The lift cylinder of a four-post vehicle lift needs a pressure tube, 150 a year. A piston 70 mm long, with seals for a 120 mm bore, travels 1,650 mm in it under oil at up to 21 MPa. From the mouth, a 119.9 mm spigot enters 22 mm and carries an O-ring between 8 and 14 mm; a nose on it stops the piston 65 mm in. A collar is welded around the first 35 mm. It runs on 40 mm ahead of the mouth, where its own lead-in and then 3 mm of 120 mm bore press the seals to size before they reach the tube. A cap as wide as the tube, with a 2 mm chamfer, is welded on the far end and closes it. If the piston reaches that cap, it pulls on the tube with 211 kN. The cylinder lies under a platform, where arches leave 78 mm above its axis.

The seals need a smooth, true bore over the whole stroke, so the tube is bought honed, in S355 that welds well, and sawn to length. Its 1,785 mm is the sum of the 65 mm stop, the 1,650 mm stroke and the 70 mm piston.

A 10 mm wall makes the outside 140 mm, which passes under the arches with 8 mm to spare. At 21 MPa the hoop stress at the bore is 21 × (70² + 60²) / (70² − 60²) = 137 MPa. A piston pulling on the cap adds 211 kN / 4,084 mm² = 52 MPa along the tube.

The cap's weld is weaker than the tube. On a far end cut square, the cap's chamfer would leave room for a weld only 2 mm deep: 211 kN / 867 mm² = 243 MPa, and bending would come on top, as the weld would lie on one side of the wall. The outside of this end therefore has a bevel of 8 mm at 45°, which leaves 2 mm of the wall square. Filled with weld, it brings the stress down to 211 kN / 3,318 mm² = 64 MPa. The weld's middle then lies only 1 mm outside the wall's, and the bending from that adds 64 × 6 × 1 / 8 = 48 MPa. The cap flexes too, and the 355 MPa at which the steel yields leaves room for that.

A square-cut mouth would shave the O-ring and the piston's seal as they go in. A lead-in is therefore ground there, 0.5 mm deep and 1.8 mm long, which ends well before the O-ring's seat. Apart from the bevel, the outside is left as supplied and coated after welding.

CAD program (FreeCAD, mm):

```python
"""Barrel. Honed tube; its mouth leads the seals in, and its far end is bevelled for the cap's weld."""

import FreeCAD as App
import Part
from FreeCAD import Vector

STROKE = 1650
BORE = 120
BARREL_D = 140
BARREL_AT = 60
BARREL_LEAD = (0.5, 1.8)
BARREL_BEVEL = 8
GLAND_L = 125
PISTON_L = 70
BARREL_L = GLAND_L + STROKE + PISTON_L - BARREL_AT

profile = Part.makePolygon(
    [
        Vector(BORE / 2 + BARREL_LEAD[0], 0, 0),
        Vector(BARREL_D / 2, 0, 0),
        Vector(BARREL_D / 2, 0, BARREL_L - BARREL_BEVEL),
        Vector(BARREL_D / 2 - BARREL_BEVEL, 0, BARREL_L),
        Vector(BORE / 2, 0, BARREL_L),
        Vector(BORE / 2, 0, BARREL_LEAD[1]),
        Vector(BORE / 2 + BARREL_LEAD[0], 0, 0),
    ]
)
result = Part.Face(profile).revolve(Vector(0, 0, 0), Vector(0, 0, 1), 360)
Part.show(result)
```
